- Job: anchor and seal the supply lead where it leaves the flat side of a gripper's foot, and take any pull on the lead.
- Lead: round, 5.3 mm in diameter; small plugs are crimped to its cores before it goes in.
- Hole in the flat: 10 mm, with a short chamfer at its mouth. It must stay that size, because the plugs go in through it. This hole's centre is the datum.
- Thread: one M3, 11 mm to the side at the same height.
- Neighbour: an air fitting 18.5 mm above the datum, whose hexagon sweeps a radius of 9.24 mm when turned.
- The flat ends 11.5 mm below the datum and 17.5 mm to each side.
- Surroundings: chips and coolant spray, IP64.
- Quantity: 300 a year.

The hole must pass the plugs, so it is much wider than the cable. This piece fills the difference: a 9.9 mm nose that enters the hole, on a flange that covers it. I mill it from stainless 303, which cuts well and needs no coating against coolant.

Before its plugs are crimped, the lead is potted in a 5.5 mm bore that runs the full 10 mm through flange and nose, so the bond takes the pull. A groove round the nose, 7.6 mm in diameter, holds a 1.5 mm O-ring squeezed by 20% in the hole.

The flange is a teardrop 4 mm thick. Its 8.5 mm radius round the cable clears the turning hexagon by 0.76 mm. It narrows to a 4.5 mm radius round the one countersunk M3 screw and ends 15.5 mm out, still on the flat. One screw is enough, since the nose locates the piece.

The model, in CadQuery:

```python
"""Cable flange. The origin is the datum, in the plane of the flat; z points out of the flat, x to the screw, and y is the brief's height."""

from math import sqrt
import cadquery as cq

ENTRY = 0.5  # lead-in chamfers
FLANGE_R, FLANGE_EAR_R, FLANGE_SCREW, FLANGE_T = 8.5, 4.5, 11, 4
GLAND_D = 10
NOSE_L = 6
LEAD_D = 5.3
NOSE_RING_Z, NOSE_RING_W, NOSE_RING_D = -3.5, 2, 7.6  # groove for an O-ring 7.5 x 1.5


def flange_outline():
    """A teardrop: two circles and their common tangents."""
    lean = (FLANGE_R - FLANGE_EAR_R) / FLANGE_SCREW
    touch = lambda x, r, side: (x + r * lean, side * r * sqrt(1 - lean**2))
    return (
        cq.Workplane("XY")
        .moveTo(*touch(0, FLANGE_R, 1))
        .threePointArc((-FLANGE_R, 0), touch(0, FLANGE_R, -1))
        .lineTo(*touch(FLANGE_SCREW, FLANGE_EAR_R, -1))
        .threePointArc((FLANGE_SCREW + FLANGE_EAR_R, 0), touch(FLANGE_SCREW, FLANGE_EAR_R, 1))
        .close()
    )


NOSE_D = GLAND_D - 0.1

nose, low, high = NOSE_D / 2, NOSE_RING_Z - NOSE_RING_W / 2, NOSE_RING_Z + NOSE_RING_W / 2
spigot = (
    cq.Workplane("XZ")
    .polyline([(0, -NOSE_L), (nose - ENTRY, -NOSE_L), (nose, ENTRY - NOSE_L), (nose, low), (NOSE_RING_D / 2, low), (NOSE_RING_D / 2, high), (nose, high), (nose, 0), (0, 0)])
    .close()
    .revolve(360, (0, 0, 0), (0, 1, 0))
)

flange = (
    flange_outline()
    .extrude(FLANGE_T)
    .union(spigot)
    .faces(">Z")
    .workplane(origin=(0, 0, FLANGE_T))
    .pushPoints([(0, 0)])
    .cskHole(LEAD_D + 0.2, LEAD_D + 1, 90)
    .pushPoints([(FLANGE_SCREW, 0)])
    .cskHole(3.4, 6.72, 90)
)

result = flange
```
